Each leg of a spraying drone is an 18 mm tube that passes up through the body's 2 mm bottom plate. This fitting fixes it there. The plate's hole for the leg is 18.4 mm, and the leg's top, 42 mm up, stands in a cup under the deck. Heights are from the plate's underside and radii from the leg's axis.

The plate has three 3.3 mm holes at radius 15.5 mm, 120° apart, the first straight toward the rear on the rear legs and toward the front on the front ones. An M4 cross bolt goes through the leg 24 mm below the plate, running front to rear. The liquid tank stands close by: from 8 mm below the plate downward, its side is 14 mm from the axis.

A hard landing pushes the leg up with about 0.6 kN. The foot stands 155 mm outward of the leg's axis, so this push bends the leg too. In flight the leg hangs with a quarter of the tank, some 55 N in a sharp climb. Legs are changed in the field, so they must slide out once the bolt is gone. Four to an aircraft, 1,200 a year.

The tank decides the shape: there is room for a wide flange only in the first 8 mm, and for a slim sleeve below it. So I turn a flanged sleeve from 6061-T6 bar and drill it in a jig.

The flange is 40 mm across and 5 mm thick, which passes above the tank. On landing it pushes flat against the plate, so its three M3 threads carry none of that push.

The sleeve is 22 mm outside, 3 mm clear of the tank, and 48 mm long to guide the leg. Its bore is 18.1 mm with a lead-in, so a leg slides in and out by hand. The 4.1 mm bolt hole lies halfway down. There the landing force bears on two walls of 1.95 mm: 600 / (2 x 1.95 x 4) = 38 MPa, low for this alloy.

The foot's reach adds a bending moment of up to 600 x 0.155 = 93 N m. The bottom plate and the deck's cup hold the leg against it, some 40 mm apart, with 93 / 0.04 = 2.3 kN sideways at each. At the bottom plate the three screws and the leg itself come to bear in their holes together. On the leg's hole alone it would be 2300 / (18 x 2) = 64 MPa, less than half of what the plate's phenolic laminate stands.

A 1 mm cone where sleeve meets flange avoids a sharp corner. The socket is anodised black.

The model, in build123d:

```python
"""Leg socket."""

import math
from build123d import *

LEAD_IN = 0.5
BOLT_HOLE = 4.1
LEG_D = 18
LEG_FLANGE_D, LEG_FLANGE_T, LEG_CIRCLE, LEG_SOCKET_D, LEG_SOCKET_L, LEG_BOLT_Z = 40, 5, 31, 22, 48, -24
LEG_SOCKET_OUTSIDE = [(LEG_SOCKET_D / 2 - LEAD_IN, -LEG_SOCKET_L), (LEG_SOCKET_D / 2, LEAD_IN - LEG_SOCKET_L), (LEG_SOCKET_D / 2, -LEG_FLANGE_T - 1),
                      (LEG_SOCKET_D / 2 + 1, -LEG_FLANGE_T), (LEG_FLANGE_D / 2, -LEG_FLANGE_T), (LEG_FLANGE_D / 2, 0)]
LEG_SOCKET_INSIDE = [(LEG_D / 2 + 0.55, -LEG_SOCKET_L), (LEG_D / 2 + 0.05, LEAD_IN - LEG_SOCKET_L), (LEG_D / 2 + 0.05, 0)]
DOWN = (0, 0, -1)
AFT = (0, 1, 0)
STANDING = (Align.CENTER, Align.CENTER, Align.MIN)


def polar(r, angle, across=0):
    c, s = math.cos(math.radians(angle)), math.sin(math.radians(angle))
    return r * c - across * s, r * s + across * c


def level(points, z):
    return [(x, y, z) for x, y in points]


def outline(corners, plane=Plane.XY):
    """A sketch through corners (u, v) or (u, v, radius)."""
    points = [c[:2] for c in corners]
    clockwise = sum((b[0] - a[0]) * (b[1] + a[1]) for a, b in zip(points, points[1:] + points[:1])) > 0
    with BuildSketch(plane) as sketch:
        Polygon(*(points[::-1] if clockwise else points), align=None)
        for u, v, radius in (c for c in corners if len(c) == 3):
            fillet(sketch.vertices().sort_by_distance((u, v, 0))[0], radius)
    return sketch.sketch


def turn(corners, mode=Mode.ADD):
    """Revolves a half section (r, z) about z."""
    revolve(outline(corners, Plane.XZ), Axis.Z, mode=mode)


def drill(places, along, d, depth):
    with Locations(*[Plane(at, z_dir=along) for at in places]):
        Cylinder(d / 2, depth, align=STANDING, mode=Mode.SUBTRACT)


LEG_FLANGE_HOLES = [polar(LEG_CIRCLE / 2, a) for a in (90, 210, 330)]

with BuildPart() as socket:
    turn(LEG_SOCKET_OUTSIDE + LEG_SOCKET_INSIDE[::-1])
    drill(level(LEG_FLANGE_HOLES, 0), DOWN, 3, LEG_FLANGE_T)
    drill([(0, -LEG_SOCKET_D, LEG_BOLT_Z)], AFT, BOLT_HOLE, 2 * LEG_SOCKET_D)

result = socket.part
```
